An insulating layer is needed between 28 battery cells and the busbars and sensing circuits above them. It also helps to hold those together. Origin: module centre, x along the rows.

- Cells at x = -338 to 338 mm, pitch 52 mm. Terminals up to 20 mm across at y = ±26 and ±149 mm, welded to the bars.
- Vents 28 × 15 mm at y = ±87.5 mm, to stay open.
- Bars, 38 mm wide, have spring arches 21 mm long (16 mm on the cross bar) midway between the terminals they join; these must move freely.
- Solder lands 18 × 13 mm, centred 28 mm off each row's centreline, must be insulated from the cells. The circuits' flexing arms beside them must stay free.
- Fixture pins pass through bars (3 mm) and circuits (4 mm).
- Cells cover 349 mm across y.
- 2.5 kV test, 60 °C, flame-retardant.
- 50,000 a year.

One flat sheet can insulate and hold at once if it bonds to what lies on it. I use a flame-retardant grade of PET, as plain PET burns, with a hot-melt coat, 0.3 mm in all, and cut it from the roll in one stroke of a steel-rule die, so every opening is a plain outline with rounded corners.

Each terminal gets a 32 × 24 mm window, which clears a 20 mm terminal and still leaves a rim of film under the bar's edge. The vents get 32 × 19 mm, 2 mm clear a side. Over the arches the sheet is open for 22 mm, or 17 mm at the cross bar, and 0.5 mm beyond the bar's sides, so it leaves the arch itself free, though the film beside the bar still pulls on it.

The windows for the flexing arms start 9.5 mm from each land's centre, just past its end. The film therefore runs unbroken under every land. Pin holes are 4 mm. The sheet is 340 mm wide, inside the cells' 349 mm, and notched at the end where the circuits leave. At that end it reaches 5 mm past the last cells, which are 48 mm thick.

The model, in CadQuery:

```python
"""Lower film. Flat; it runs unbroken under all lands and tabs."""

import math

import cadquery as cq

CELLS, PITCH, TERMINALS, ROW_Y = 14, 52, 123, 87.5
ROWS = FAR, NEAR = 1, -1
INNER_Y, OUTER_Y = ROW_Y - TERMINALS / 2, ROW_Y + TERMINALS / 2
CELL_X = [(i - (CELLS - 1) / 2) * PITCH for i in range(CELLS)]
OUTER_X = [x + PITCH / 2 for x in CELL_X[::2]]
INNER_X = [x + PITCH / 2 for x in CELL_X[1:-1:2]]
BAR_W = 38
BAR_IN = 22  # from a terminal to the edge that faces the trunk
BAR_OUT = BAR_W - BAR_IN
SERIES_PINS, CROSS_PINS, OUTPUT_PIN = [(-35, 11), (35, -11)], [(-42, 13), (42, 13)], (6, 17)
TRUNK_W = 39
LOCATOR_X, LOCATOR_Y, LOCATOR_D = (-285, -33, 292), 9.5, 4
ARM_W = 6.5
TAP_X = 22  # from the middle of a series busbar
CROSS_TAP_X, BAR_TAP_X = CELL_X[0] - 4, CELL_X[-1] - 8
FAR_TAPS = ([(x - TAP_X, 1, 1) for x in OUTER_X]
            + [(x + TAP_X, -1, 1) for x in INNER_X[:-1]] + [(INNER_X[-1] - TAP_X, -1, 1)]
            + [(CROSS_TAP_X, -1, 1), (BAR_TAP_X, -1, -1)])
NEAR_TAPS = ([(x + TAP_X, -1, 1) for x in OUTER_X[:-1]] + [(OUTER_X[-1] - TAP_X, -1, 1)]
             + [(x - TAP_X, 1, 1) for x in INNER_X]
             + [(CROSS_TAP_X, 1, 1), (BAR_TAP_X, 1, -1)])
TAPS = {FAR: FAR_TAPS, NEAR: NEAR_TAPS}
FILM_T = 0.3  # 0.25 of PET with its hot-melt coat
FILM_FROM, FILM_TO, FILM_W, FILM_R = -367, 362, 340, 5
NOTCH_X, NOTCH_FROM, NOTCH_TO, NOTCH_R = -361, 66, 134, 2
WELD_WINDOW = 10.5  # half width
SERIES_GAP, CROSS_GAP, EAR_D = 22, 17, 4  # openings over the arches and round the fixture's pins
WINDOW_W = 16.5
WINDOW_R = 1.5
WINDOW_FROM = 9.5
WINDOW_TO = 45
TERMINAL_WINDOW, VENT_WINDOW = (32, 24, 8), (32, 19, 6)  # of the lower film: length, width, corner radius
ARCH_PLAY = 0.5
SERIES_AT = [cq.Location((x, y, 0), (0, 0, 1), turn) for xs, y, turn in
             [(OUTER_X, OUTER_Y, 180), (INNER_X, INNER_Y, 0), (INNER_X, -INNER_Y, 180), (OUTER_X, -OUTER_Y, 0)] for x in xs]
VENTS_AT = [(x, row * ROW_Y) for row in ROWS for x in CELL_X]
TERMINALS_AT = [(x, row * y) for row in ROWS for y in (INNER_Y, OUTER_Y) for x in CELL_X]


def window(length, width, r):
    """A cutter for a rectangular opening about the origin, with corners of radius r."""
    return (cq.Workplane("XY").box(length, width, FILM_T, centered=(True, True, False))
            .edges("|Z").fillet(r))


def copies(tool, places):
    """The same cutter at each of the places."""
    shape = tool.val()
    return cq.Workplane("XY").pushPoints(places).eachpoint(lambda loc: shape.moved(loc))


def film_outline():
    """Corners (x, y) of the film, with a notch at each tail."""
    half = [(FILM_TO, FILM_W / 2), (FILM_FROM, FILM_W / 2), (FILM_FROM, NOTCH_TO),
            (NOTCH_X, NOTCH_TO), (NOTCH_X, NOTCH_FROM), (FILM_FROM, NOTCH_FROM)]
    return half + [(x, -y) for x, y in reversed(half)]


def branch_windows():
    """(x0, x1, y0, y1) of the windows in which the branches flex; close neighbours share one."""
    windows = []
    for row in ROWS:
        for x, side, way in sorted(TAPS[row], key=lambda tap: (tap[1], tap[0])):
            x0, x1 = sorted([x + way * WINDOW_FROM, x + way * WINDOW_TO])
            y0, y1 = sorted(row * ROW_Y + side * (TRUNK_W / 2 + v) for v in (0, WINDOW_W))
            if windows and windows[-1][2] == y0 and x0 - windows[-1][1] < ARM_W:
                x0 = windows.pop()[0]
            windows.append((x0, x1, y0, y1))
    return windows


def series_window():
    """An opening from the middle of one weld pad to the middle of the other, with the arch and the pin holes
    of a series busbar; the terminal windows open the rest of the pads."""
    opening = cq.Workplane("XY").rect(PITCH, 2 * WELD_WINDOW).extrude(FILM_T)
    arch = window(SERIES_GAP, BAR_W + 2 * ARCH_PLAY, WINDOW_R).translate((0, (BAR_IN - BAR_OUT) / 2, 0))
    opening = opening.union(arch)
    for x, (pin_x, pin_y) in zip((-PITCH / 2, PITCH / 2), SERIES_PINS):
        length = math.hypot(pin_x - x, pin_y) + EAR_D
        angle = math.degrees(math.atan2(pin_y, pin_x - x))
        slot = (cq.Workplane("XY").center((x + pin_x) / 2, pin_y / 2)
                .slot2D(length, EAR_D, angle).extrude(FILM_T))
        opening = opening.union(slot)
    return opening


film = cq.Workplane("XY").polyline(film_outline()).close().extrude(FILM_T)
film = film.edges("|Z").edges("not (<Y or >Y)").fillet(NOTCH_R)
film = film.edges("|Z").edges("<Y or >Y").fillet(FILM_R)

for x0, x1, y0, y1 in branch_windows():
    film = film.cut(window(x1 - x0, y1 - y0, WINDOW_R).translate(((x0 + x1) / 2, (y0 + y1) / 2, 0)))

film = film.cut(copies(series_window(), SERIES_AT))
film = film.cut(window(BAR_W + 2 * ARCH_PLAY, CROSS_GAP, WINDOW_R).translate((CELL_X[0], 0, 0)))
film = film.cut(copies(window(*VENT_WINDOW), VENTS_AT))
film = film.cut(copies(window(*TERMINAL_WINDOW), TERMINALS_AT))

# the cross busbar lies a quarter turn clockwise
pins = [(CELL_X[0] + y, -x) for x, y in CROSS_PINS]
pins += [(CELL_X[-1] + OUTPUT_PIN[0], row * (INNER_Y + OUTPUT_PIN[1])) for row in ROWS]
film = film.cut(cq.Workplane("XY").pushPoints(pins).circle(EAR_D / 2).extrude(FILM_T))

locators = [(x, row * ROW_Y + y) for row in ROWS for x in LOCATOR_X for y in (-LOCATOR_Y, LOCATOR_Y)]
film = film.cut(cq.Workplane("XY").pushPoints(locators).circle(LOCATOR_D / 2).extrude(FILM_T))

result = film
```
